Three pivots in a robot gripper's carton presser need the same pin. At each, two outer plates 8 mm thick stand with their inner faces 68 mm apart, and the moving piece between them bears close beside them; all bores, of plates and dry bushes, are 10 mm. In the most heavily loaded pivot, levers centred 29.5 mm from the middle press with 1,750 N in all. The movement is slow and swings to and fro. At one pivot, the presser cylinder's foot, a solid upright of the gripper faces the pin's end on either side, 88 mm outside the plates. A fitter must be able to draw the pin from one side with hand tools. At three to a gripper, that makes 900 a year.

Each end of the pin carries 875 N on a lever of 8.5 mm, from the middle of the moving lever to the middle of the plate. That is 7,400 N mm, and at 9.96 mm diameter gives 7,400 / 97 = 76 MPa. C45 bears this without hardening.

The 0.04 mm under the bores' 10 mm lets the pin be pushed in by hand. A hexagon head 13 mm across flats and 2 mm thick stops it on one side. On the other, an M5 x 10 button-head screw with thread lock holds a washer, 15 mm across and 1.2 mm thick, against the pin's end. This end stands 0.5 mm beyond the 84 mm over both plates, so the tightened screw doesn't clamp them. The screw's hole is 12.4 mm deep and ends 7.9 mm inward of the plate's middle. There the bending is 875 x 7.9 = 6,900 N mm, and the pin round the 4.2 mm drill bears 6,900 / 94 = 73 MPa, less than the 76 MPa above.

At the cylinder's foot, the whole pin has to come out between plate and upright, in 88 mm. It is 86.5 mm long over all, which leaves 1.5 mm. This is why it has no snap-on clip. With a 3 mm head, and a clip in a 1.05 mm groove with 3 mm of pin beyond it, it would be 91.55 mm long, 3.55 mm too much. Even with 2 mm for each, it would be 89.55 mm long, still 1.55 mm too much. The fitter holds the head with a 13 mm spanner, takes out the screw with a 3 mm hexagon key, pushes with the key in the screw's hole until the head stands clear of the plate, and draws the pin by its head.

The pin is turned complete from hexagon bar, 13 mm across flats, with a chamfered end for easy entry, and blackened.

The model, in OpenSCAD:

```openscad
// Hinge pin.

$fn = 96;
eps = 0.01;

LEAD = 0.5;
BRACKET_T = 8;
BRACKET_GAP = 68;
PRESS_PIN_D = 10;
PIN_HEAD = [14.5, 2];
HEAD_ACROSS = 13;  // the head keeps the bar's hexagon, with its corners turned down
PIN_THREAD = [5, 10];  // diameter and depth, for the M5 screw that holds the washer
PIN_DRILL = [4.2, 12.4];
SIDE_PLAY = 0.5;

// A body of revolution about z, through corners given as [diameter, z].
module spun(corners) {
    rotate_extrude()
        polygon([for (c = corners) [c[0] / 2, c[1]]]);
}

HINGE_GRIP = BRACKET_GAP + 2 * BRACKET_T;

module pin(grip) {
    d = PRESS_PIN_D - 0.04;
    end = -grip - SIDE_PLAY;

    difference() {
        spun([
            [0, end], [d - 2, end], [d, end + 1], [d, 0],
            [PIN_HEAD[0], 0], [PIN_HEAD[0], PIN_HEAD[1] - LEAD],
            [PIN_HEAD[0] - 1, PIN_HEAD[1]], [0, PIN_HEAD[1]]
        ]);

        spun([
            [0, end - eps], [PIN_THREAD[0], end - eps],
            [PIN_THREAD[0], end + PIN_THREAD[1]], [PIN_DRILL[0], end + PIN_THREAD[1]],
            [PIN_DRILL[0], end + PIN_DRILL[1]], [0, end + PIN_DRILL[1]]
        ]);

        for (a = [0 : 60 : 300])  // the head's flats
            rotate([0, 0, a])
                translate([HEAD_ACROSS / 2, -PIN_HEAD[0] / 2, -eps])
                    cube([HEAD_ACROSS, PIN_HEAD[0], PIN_HEAD[1] + 2 * eps]);
    }
}

pin(HINGE_GRIP);
```
